- Carries a panel Ethernet socket, set back behind an opening in a truck's side, where passing pallets can't strike it.
- The opening is an upright slot with round ends, 76 x 38 mm, in a 6 mm steel side plate. Datum: its centre.
- The socket's axis is 17 mm below the datum. It needs a 22.3 mm hole and has a 28 mm front flange, 4 mm thick; a nut 27 mm across flats clamps it from behind.
- A wall stands 43 mm from the datum on one side, behind the side plate.
- The space behind should be able to breathe here.
- Load: a plug pushed in and pulled out by hand. Dry indoor air.
- 200 a year, one per truck.

The side plate's own thickness gives the recess, so a flat plate against its inner face is enough. I make it the same shape as the opening but larger, 92 x 54, which overlaps the slot by 8 all round. That gives a seat for the weld and stays 16 clear of the wall.

It is 3 mm S235, laser-cut with all its holes: stiff enough for a hand on a plug, and well within the grip of the socket's nut. The 22.3 hole sits 17 below centre, where the 28 flange clears the slot's edge by 5. Two 4.5 holes above it are vents.

CAD program (FreeCAD, mm):

```python
"""Service plate."""

import FreeCAD as App
import Part
from FreeCAD import Vector

SIDES = (-1, 1)  # the two sides of a centre
THICKNESS = 3


def grid(dx, dy, x=0, y=0):
    """Two or four places, dx and dy to each side of a centre."""
    return sorted({(x + i * dx, y + j * dy) for i in SIDES for j in SIDES})


BUTTON_HOLE = 22.3  # IEC 60947-5-1 panel hole


def holes(d, places):
    return [Part.makeCylinder(d / 2, THICKNESS, Vector(x, y, 0)) for x, y in places]


r = 54 / 2
y = 92 / 2 - r  # centre of the upper round end
outline = Part.Wire([
    Part.LineSegment(Vector(r, -y, 0), Vector(r, y, 0)).toShape(),
    Part.Arc(Vector(r, y, 0), Vector(0, y + r, 0), Vector(-r, y, 0)).toShape(),
    Part.LineSegment(Vector(-r, y, 0), Vector(-r, -y, 0)).toShape(),
    Part.Arc(Vector(-r, -y, 0), Vector(0, -y - r, 0), Vector(r, -y, 0)).toShape(),
])
plate = Part.Face(outline).extrude(Vector(0, 0, THICKNESS))
plate = plate.cut(
    holes(BUTTON_HOLE, [(0, -17)])
    + holes(4.5, grid(6, 0, 0, 8))  # vents
)

result = plate
Part.show(result)
```
